- Front half of a robot's right palm and fixed finger; the last piece fitted to the hand.
- Datum: centre of the wrist's output face; x toward the body, y rearward, depths downward.
- Rear half: meets at y = 0. Screws of 2.9 mm come through it at x 24, 18 down, and x 22, 46 down, and stand 6.5 mm past the seam.
- Servo: fills x −22 to 18, 8 to 28 down, forward to y = −12.
- Hand frame: carries the servo and the rear half. Its disc, 25 mm across, lies on the wrist's axis, 0 to 3 down.
- Jaw: its hub, 21 mm across, turns about x −12, 18 down, and passes forward through this part from y = −16 to −31. The jaw swings 40° outward.
- A rubber pad, 16 × 7 mm, spans both halves of the finger's tip at x = 0, 79.5 down.
- Hand: 66 wide, 60 deep, 86 long overall.
- Up to 39 N presses on the finger's tip, shared with the rear half.
- 100 a year; off only for servo service.

This half covers the servo and backs up the finger. Over the servo it is a 2 mm skin. From 39 mm down it is solid nylon, since the finger's tip can see 39 N and the pad bears on both halves.

The screws come from behind, so this half shows no heads. They cut their own threads in 2.3 mm pilot holes, 9 mm deep, which leaves 2.5 mm beyond the screw's end. The lower one is in the solid finger. The upper one lies where the hand is hollow, so a 7 mm boss grows from the skin to meet it.

The jaw's hub turns in a part-round cutout of 22 mm, with 0.5 mm of air. The outer side is cut away along a slant, so the jaw can open its 40°.

In the top, a half-round opening of 25.6 mm clears the hand frame's disc by 0.3 mm. Half of the oval between the fingers, 18 × 30 mm over both, and half of the pad's recess complete the shape. It is sintered in PA12 and painted.

The model, in CadQuery:

```python
"""Right palm front."""

import math
import cadquery as cq

PLATE = 3                                 # thickness of the brackets that the small module takes
HUB = 17 / 2 + 1.5 + 2.5
TAP_PILOT = 2.3                           # for thread-forming screws in nylon
WALL = 2
JAW_AT = (-12, -18)
JAW_OPEN = 40
JAW_HUB = 21
HORN_Y = -16
SERVO_Z = (-28, -8)
FINGER_SCREWS = [(24, -18), (22, -46)]
PALM_FLOOR = SERVO_Z[0] - 11
GRIP_Z, GRIP = -60, (9, 15)                                        # the opening between the fingers
PAD, PAD_Z = (16, 7, 1.5), -79.5                                   # rubber finger tips
HAND_ROWS = ((-86, 10, 7, 2), (-82, 19, 12, 2.4), (-73, 27, 18, 2.6), (-60, 31.5, 24, 2.8), (-44, 33, 29, 3), (-28, 33, 30, 3.2),
             (-12, 31.5, 28, 3.2), (-4, 28, 25, 3.2), (0, 23, 21, 3.2))


def oval(a, b, n, z):
    """A section between ellipse and rectangle."""
    ways = [(math.cos(t), math.sin(t)) for t in (math.radians(50 + 10 * k) for k in range(36))]
    reach = [(abs(c) ** n + abs(s) ** n) ** (-1 / n) for c, s in ways]
    points = [cq.Vector(a * r * c, b * r * s, z) for r, (c, s) in zip(reach, ways)]
    return cq.Wire.assembleEdges([cq.Edge.makeSpline(points, periodic=True, parameters=list(range(37)))])


def even(rows, count=22):
    """Rows at even steps, on curves through the given ones that never overshoot them."""
    steps = [math.hypot(b[0] - a[0], max(abs(b[1] - a[1]), abs(b[2] - a[2]))) for a, b in zip(rows, rows[1:])]
    rates = [[(v - u) / h for u, v in zip(a, b)] for a, b, h in zip(rows, rows[1:], steps)]
    slopes = [rates[0], *([2 * p * q / (p + q) if p * q > 0 else 0 for p, q in zip(a, b)] for a, b in zip(rates, rates[1:])), rates[-1]]
    out = []
    for i in range(count):
        s, k = i * sum(steps) / (count - 1), 0
        while k < len(steps) - 1 and s > steps[k]:
            s, k = s - steps[k], k + 1
        t, h = s / steps[k], steps[k]
        out.append([(1 + 2 * t) * (1 - t) ** 2 * a + t * (1 - t) ** 2 * h * p + t * t * (3 - 2 * t) * b + t * t * (t - 1) * h * q
                    for a, b, p, q in zip(rows[k], rows[k + 1], slopes[k], slopes[k + 1])])
    return out


def skin(rows, wall=0):
    """A smooth body through the rows; with a wall, the room inside it, which runs out past both ends."""
    rows, sections = even(rows), []
    for k, (h, a, b, n) in enumerate(rows):
        before, after = rows[max(k - 1, 0)], rows[min(k + 1, len(rows) - 1)]
        a, b = [half - min(wall * math.hypot(1, (after[i] - before[i]) / (after[0] - before[0])), 0.7 * half) for i, half in ((1, a), (2, b))]
        h += 0.02 * wall * ((k == len(rows) - 1) - (k == 0))
        sections.append(oval(a, b, n, h))
    return cq.Workplane(obj=cq.Solid.makeLoft(sections))


def hand_shell():
    room = skin(HAND_ROWS, WALL).intersect(
        cq.Workplane("XY", origin=(0, 0, PALM_FLOOR)).box(200, 200, -WALL - PALM_FLOOR, centered=(True, True, False))
    )
    grip = cq.Workplane("XZ").center(0, GRIP_Z).ellipse(*GRIP).extrude(50, both=True)
    pad = cq.Workplane("XY", origin=(0, 0, PAD_Z)).box(2 * PAD[2], PAD[0] + 0.4, PAD[1] + 0.4)
    return skin(HAND_ROWS).cut(room).cut(grip).cut(pad)


def palm():
    x, z = JAW_AT
    jaw = (
        cq.Workplane("XZ")
        .polyline([(x + 0.4, z + 0.8), (x - 40, z + 0.8 + 40 * math.tan(math.radians(JAW_OPEN))), (x - 40, -100), (0.5, -100), (0.5, GRIP_Z), (-5, GRIP_Z)])
        .close()
        .extrude(50, both=True)
    )
    wrist = cq.Workplane("XY", origin=(0, 0, -PLATE)).circle(HUB + 0.3).extrude(5)
    return hand_shell().cut(jaw).cut(wrist)


def make_palm_front():
    front = cq.Workplane("XY", origin=(0, -50, -50)).box(200, 100, 200)
    # the boss reaches as far as the middle of the shell's wall
    boss = cq.Workplane("XZ").pushPoints(FINGER_SCREWS[:1]).circle(7 / 2).extrude(40).intersect(skin(HAND_ROWS, WALL / 2))
    jaw_hub = cq.Workplane("XZ", origin=(0, HORN_Y + 0.5, 0)).center(*JAW_AT).circle((JAW_HUB + 1) / 2).extrude(40 + HORN_Y + 0.5)
    pilots = cq.Workplane("XZ").pushPoints(FINGER_SCREWS).circle(TAP_PILOT / 2).extrude(9)
    return palm().intersect(front).union(boss).cut(jaw_hub).cut(pilots)


result = make_palm_front()
```
